This part takes a robot arm's drive torque, 1.08 N·m, from a coupling disc to the shoulder shaft, and ends the swing. At one stop, 0.1 mm of wear moves the wafer 1.2 mm.

Heights are from the shaft's shoulder, angles anticlockwise from above.
- **Shaft:** 8 mm, from 0 down to -11.5. Its key, 2 × 2 × 8, has its middle at -5 and swings from -90° to +14.1°.
- **Disc:** top at -10, 20 mm across; slot 5 wide, 3.5 deep, square to the key.
- **Stop screws:** 5 mm, at -90° and +90°, 22 mm out, height +8. Their flat tips lie in the plane through the axis.
- **Shock absorbers:** same radius, height -5; they act over the last 6°.
- **Above:** an 18 mm nut from +2.3, a 23 mm post from +9.
- **Around:** walls 29 mm away at ±90°; the stops' block 17 mm away at 180°.

Build rate: 300 a year.

The stops are 180° apart and the swing is 104.1°, so one rim of 75.9° serves both. At each end of the swing, its end face lies flat on a screw.

- **Rim:** radius 18 to 27 mm, 12 mm high on top of the fan. It passes outside nut and post and keeps 2 mm from the walls.
- **Fan:** below the rim it is 3° wider at each end. Its flanks therefore stand square to the absorbers halfway through the last 6°, and push them in by about 2.3 mm.
- **Hub:** 9.5 mm high, against the shaft's shoulder. A slit and an M4 screw clamp it, and a tight key backs the clamp. On a key alone it would rock at every stop.
- **Tongue:** 4.96 mm wide and 3.2 high, for the disc's slot.

A stop takes 1,080 / 22 = 49 N, again and again on the same spot. I mill the lever from 303 steel, as a softer face would wear and shift the wafer. Rim, fan and bore are cut in one set-up.

CAD program (build123d, mm):

```python
"""Stop lever. Its origin is on the axis in the hub's underside, 9.5 below the shaft's shoulder; the key lies toward -X."""

import math
from build123d import *

UP = (0, 0, 1)
BACK = (0, 1, 0)
FRONT = (0, -1, 0)
CLEAR = {2.5: 2.9, 3: 3.4, 4: 4.5, 5: 5.5}
SLIP = 0.04  # comes off the tongue's width, so that it slides in the disc's slot
STAGE_Y = 66
LINK = 135.5
SWING_IN = round(math.degrees(math.asin(STAGE_Y / (2 * LINK))), 2)
SWING_OUT = -90
PINION_BEARING = (8, 16, 5)
KEY = (2, 8)
KEYWAY_DEPTH = 1
COUPLING_D, TONGUE = 20, (5, 3.2)
LEVER_H = 9.5
LEVER_KEY = 4.5
LEVER_JAW, LEVER_SCREW_X = 11.5, 7.5  # slit clamp
FAN_R, FAN_ROOT, RIM_R, RIM_H = 27, 4.5, 18, 12
FAN = (90 - SWING_OUT, 270 - SWING_IN)  # each end of the rim stands square to its stop screw at the end of the swing
CUSHION = 6  # degrees; the fan's flanks stand square to the absorbers half way through them
CLAMP_SLIT = 1


def at(point, way=UP, across=None):
    """The place at point whose Z points along way."""
    return Plane(origin=point, x_dir=across, z_dir=way).location


def turned(*steps):
    """Half section of a turned shape, from (diameter, height) corners."""
    return Face(Wire.make_polygon([(d / 2, 0, z) for d, z in steps]))


def sink(points, way, *steps):
    """Cuts a round hole of (diameter, depth) corners at each point, going in along way."""
    floor = [(0, steps[-1][1])] if steps[-1][0] else []
    cutter = Solid.revolve(turned((0, 0), *steps, *floor), 360, Axis.Z)
    add([cutter.moved(at(point, way)) for point in points], mode=Mode.SUBTRACT)


def bore(points, way, d, depth):
    sink(points, way, (d, 0), (d, depth))


def block(xs, ys, zs, mode=Mode.ADD):
    with Locations((sum(xs) / 2, sum(ys) / 2, sum(zs) / 2)):
        Box(abs(xs[1] - xs[0]), abs(ys[1] - ys[0]), abs(zs[1] - zs[0]), mode=mode)


def about(size):
    return -size / 2, size / 2


def keyed_bore(d, ends):
    """A hub's bore, with its keyway on the -X side."""
    bore([(0, 0, ends[0])], UP, d, ends[1] - ends[0])
    block((-d / 2 - KEYWAY_DEPTH, 0), about(KEY[0]), ends, Mode.SUBTRACT)


def sector(radius, start, end):
    with BuildSketch() as outline:
        with BuildLine():
            rim = CenterArc((0, 0), radius, start, end - start)
            Polyline(rim @ 1, (0, 0), rim @ 0)
        make_face()
    return outline.sketch


def tongue(z, angle):
    with BuildSketch(Plane.XY.offset(z)) as outline:
        Circle(COUPLING_D / 2)
        Rectangle(2 * COUPLING_D, TONGUE[0] - SLIP, rotation=angle, mode=Mode.INTERSECT)
    return outline.sketch


screw = [(LEVER_SCREW_X, 0, LEVER_KEY)]
with BuildPart() as lever:
    with BuildSketch() as outline:
        Circle(COUPLING_D / 2)
        Rectangle(LEVER_JAW, COUPLING_D, align=(Align.MIN, Align.CENTER))
        Rectangle(COUPLING_D, COUPLING_D / 2, align=(Align.CENTER, Align.MAX))
        add(sector(FAN_R, FAN[0] - CUSHION / 2, FAN[1] + CUSHION / 2))
        fillet([v for v in outline.vertices() if v.X < -1 and math.hypot(v.X, v.Y) < RIM_R], FAN_ROOT)
    extrude(amount=LEVER_H)
    with BuildSketch(Plane.XY.offset(LEVER_H)):
        add(sector(FAN_R, *FAN))
        Circle(RIM_R, mode=Mode.SUBTRACT)
    extrude(amount=RIM_H)
    extrude(tongue(-TONGUE[1], 90), amount=TONGUE[1])
    keyed_bore(PINION_BEARING[0], (-TONGUE[1], LEVER_H))
    block((0, LEVER_JAW), about(CLAMP_SLIT), (0, LEVER_H), Mode.SUBTRACT)
    bore(screw, FRONT, CLEAR[4], COUPLING_D / 2)
    bore(screw, BACK, 4, COUPLING_D / 2)

result = lever.part
```
